This frame of a small indoor slider, 5,000 a year, holds two hardened strips, 209 long, on which a 64 mm table runs 106 mm on balls between 20 mm buffers, with 45 N m in roll. Up from the base and out from the centre line, balls run at 11 and 17; each strip is 5.8 high, tapering at 45° to a back 3.3 outside them; the table, from 6.2 up, is 33.4 wide to 17 and 31.6 to 34.8, with a 15 mm neck to a plate at 39.5; a 24 mm steel band lies at 38 over 2 x 1 magnets 10.5 out. From the drive end, M4 bolts pass at 35 and 155, 24 out, with 3 mm dowels central at 45 and 145; end castings bring 3 mm dowels 23.5 out, 12 up, and M3 screws 23.5 out, 6 and 18 up (far end: motor side low, opposite side high).

Table, travel and buffers add up to 64 + 106 + 40 = 210 mm, and one section serves all of it, so I extrude it in 6063-T6. The strips' seats are broached for accuracy and relieved 0.1 mm at the back, so that only the 45° flanks bear. Lips are extruded open and rolled over the strips' front edges, which saves every screw.

Roll puts 45,000 / 34 = 1,320 N on each row, and as much outward through the 45° contacts. On the side that lifts, the row also pulls up 24 - 17 = 7 mm inside the bolts, which bends the floor the same way. Taken over the table's length, and without help from the machine's base, the 5.5 mm floor bends to 6 × 1,320 × (8.25 + 7) / (64 × 5.5²) = 62 MPa, which is still low for this alloy.

The slot is 17 wide, 1 mm clear of the neck on each side. The band lies in a recess 0.5 deep and 24.6 wide, with a groove for each magnet. Solid shoulders, 23.5 high, take the M4 bolts from above and the threads and dowels at the ends. One base dowel gets a round hole and the other a slot, so their spacing cannot bind.

The model, in FreeCAD:

```python
"""Body. X runs from the far end, x = 0, to the drive end, x = 210; Z is up from the base, and the motor side is -Y."""

import FreeCAD as App
import Part
from FreeCAD import Vector
from math import radians, sin, tan

stroke = 100
overtravel = 3
stop_reach = 52  # table centre to the end of the body, at either stop
body_length = stroke + 2 * (overtravel + stop_reach)
body_width, body_height = 58, 38.5
step_width, shoulder_z = 38, 23.5
flank_z, flank_depth = (4.5, 20), 1
body_floor, body_wall, body_roof = 5.5, 2.5, 3
slot_width = 17
base_hole_d, base_pitch, base_across, base_from_end = 4.5, 120, 48, 35
base_pin_inset = 10  # a 3 H9 hole and slot for the machine's dowels, inside the bolts
port_y, port_z, port_depth = 23.5, (6, 18), 9  # M3 threads in both ends
end_dowels = [(s * port_y, sum(port_z) / 2) for s in (1, -1)]  # they set housing and end cap true to the guide
magnet_y, magnet_width, magnet_thick, magnet_play, glue_line = 10.5, 2, 1, 0.2, 0.1
ball_y = 17
ball_z = 11
race_face, race_land, race_back = 0.9, 1.3, 3.3  # across, from the ball's centre
race_half, race_back_half = 2.9, 0.9  # up and down from it
seat_relief = 0.1  # behind a raceway, which so bears on its two flanks only
lip_gap, lip_half, lip_relief, lip_bite = 0.3, 2.45, 0.8, 0.03  # the lips as rolled shut
lip_reach, lip_play = 0.2, 0.1  # and as extruded, standing straight out
pin_d, pin_depth, pin_slot = 3, 3, 4  # 3 H9 hole and slot in the base, for the machine's dowels
band_width = 24
band_z = 38
end_cap_screws = [(port_y, port_z[1]), (-port_y, port_z[0])]
housing_screws = [(s * port_y, z) for s in (1, -1) for z in port_z]
case_floor = 3.5
dowel_d = 3
dowel_play = 0.02
dowel_proud = case_floor
tap_drill = {2.5: 2.05, 3: 2.5, 4: 3.3, 5: 4.2}
pitches = {2.5: 0.45, 3: 0.5, 4: 0.7, 5: 0.8}
lead_in = 0.3


def outline(points):
    """A face in the YZ plane through (u, v) or (u, v, corner radius)."""
    spots = [Vector(0, p[0], p[1]) for p in points]
    corners = []  # start, middle and end of each corner's arc
    for i, p in enumerate(points):
        spot = spots[i]
        if len(p) == 2:
            corners.append((spot, None, spot))
            continue
        r = p[2]
        back = (spots[i - 1] - spot).normalize()
        ahead = (spots[(i + 1) % len(spots)] - spot).normalize()
        half = back.getAngle(ahead) / 2
        middle = spot + (back + ahead).normalize() * (r / sin(half) - r)
        corners.append((spot + back * (r / tan(half)), middle, spot + ahead * (r / tan(half))))
    edges = []
    last = corners[-1][2]
    for start, middle, end in corners:
        edges.append(Part.LineSegment(last, start).toShape())
        if middle is not None:
            edges.append(Part.Arc(start, middle, end).toShape())
        last = end
    return Part.Face(Part.Wire(edges))


def symmetric(half):
    return [*half, *[(-u, *rest) for u, *rest in reversed(half)]]


def turned(points):
    """A solid of revolution about Z through (radius, z)."""
    return outline(points).revolve(Vector(0, 0, 0), Vector(0, 0, 1), 360)


def hole(d, depth, point=True, mouth=lead_in):
    """A hole from z = 0 down, with a lead-in and the drill's point."""
    r = d / 2
    top = [(r + mouth, 0), (r, -mouth)] if mouth else [(r, 0)]
    return turned([(0, 0), *top, (r, -depth), (0, -depth - (r * tan(radians(20)) if point else 0))])


def drill_depth(d, depth):
    return depth + 2 * pitches[d]


def tapped(d, depth):
    """A blind thread from z = 0 down, with its tap drill running on."""
    r, core, floor = d / 2, tap_drill[d] / 2, drill_depth(d, depth)
    return turned([(0, 0), (r, 0), (r, -depth), (core, -depth), (core, -floor), (0, -floor - core * tan(radians(20)))])


def facing(way, x, y=0, z=0):
    """A place whose Z axis points along +X (way 1) or -X (way -1)."""
    return App.Placement(Vector(x, y, z), App.Rotation(Vector(0, 1, 0), way * 90))


def on_face(way, x, spots):
    return [facing(way, x, y, z) for y, z in spots]


base_holes = [(body_length - base_from_end - k * base_pitch, s * base_across / 2) for k in (0, 1) for s in (1, -1)]
body_pin_x, body_slot_x = base_holes[0][0] - base_pin_inset, base_holes[-1][0] + base_pin_inset


def seat_corners(stock=0):
    """The lower flank of a raceway's seat, across and up from the ball's centre."""
    return [(race_land - lip_play - stock, -race_half - lip_play), (race_back + seat_relief - stock, seat_relief - race_back_half)]


def about_balls(way, lower):
    """Corners under the balls' centre and their mirror image over it, from below; way 1 in the body, -1 in the table."""
    return [(ball_y + way * u, ball_z + v) for u, v in lower + [(u, -v) for u, v in reversed(lower)]]


def race_seat(way, stock, open_lips):
    """A raceway's seat with its two lips, as extruded or as rolled shut."""
    root, bite = -race_half - 0.9, race_face + lip_bite
    mouth, back = seat_corners(stock)
    lip = [(-lip_reach, root), (-lip_reach, mouth[1]), mouth] if open_lips else [(lip_gap, -lip_half), (bite, -lip_half), (bite, -race_half), (race_land, -race_half)]
    return about_balls(way, [(lip_relief, root - 1), (lip_gap, root), *lip, back])


def body_section(stock=0, open_lips=False):
    """The extruded section; stock lies under the base and in the raceways' seats."""
    side, step, recess = body_width / 2, step_width / 2, band_width / 2 + 0.3
    inner, slot, low, high = step - body_wall, slot_width / 2, *flank_z
    magnet, bed = [magnet_y + s * (magnet_width + magnet_play) / 2 for s in (-1, 1)], band_z - magnet_thick - glue_line
    return outline(symmetric([
        (side, -stock, 0.5 + stock), (side, low), (side - flank_depth, low + flank_depth), (side - flank_depth, high - flank_depth), (side, high),
        (side, shoulder_z, 2), (step, shoulder_z, 1), (step, body_height, 3), (recess, body_height), (recess, band_z),
        (magnet[1], band_z), (magnet[1], bed), (magnet[0], bed), (magnet[0], band_z),
        (slot, band_z), (slot, body_height - body_roof, 0.5), (inner, body_height - body_roof, 1), (inner, shoulder_z - 0.5, 2), (ball_y + lip_relief, shoulder_z - 2.5, 2),
        *reversed(race_seat(1, stock, open_lips)), (ball_y + lip_relief, body_floor, 0.5)]))


def slot_hole(x, length, width, depth):
    """A slot along X, centred on x, from the base up."""
    r, reach = width / 2, (length - width) / 2
    left, right = x - reach, x + reach
    wire = Part.Wire([
        Part.LineSegment(Vector(left, -r, 0), Vector(right, -r, 0)).toShape(),
        Part.Arc(Vector(right, -r, 0), Vector(right + r, 0, 0), Vector(right, r, 0)).toShape(),
        Part.LineSegment(Vector(right, r, 0), Vector(left, r, 0)).toShape(),
        Part.Arc(Vector(left, r, 0), Vector(left - r, 0, 0), Vector(left, -r, 0)).toShape()])
    return Part.Face(wire).extrude(Vector(0, 0, depth))


body = body_section().extrude(Vector(body_length, 0, 0))

cuts = [Part.makeCylinder(pin_d / 2, pin_depth, Vector(body_pin_x, 0, 0)), slot_hole(body_slot_x, pin_slot, pin_d, pin_depth)]
for x, y in base_holes:
    cuts.append(Part.makeCylinder(base_hole_d / 2, shoulder_z, Vector(x, y, 0)))
for place in on_face(-1, 0, end_cap_screws) + on_face(1, body_length, housing_screws):
    cuts.append(tapped(3, port_depth).transformed(place.toMatrix()))
for place in on_face(-1, 0, end_dowels) + on_face(1, body_length, end_dowels):
    cuts.append(hole(dowel_d + dowel_play, dowel_proud + 1).transformed(place.toMatrix()))

result = body.cut(cuts)
Part.show(result)
```
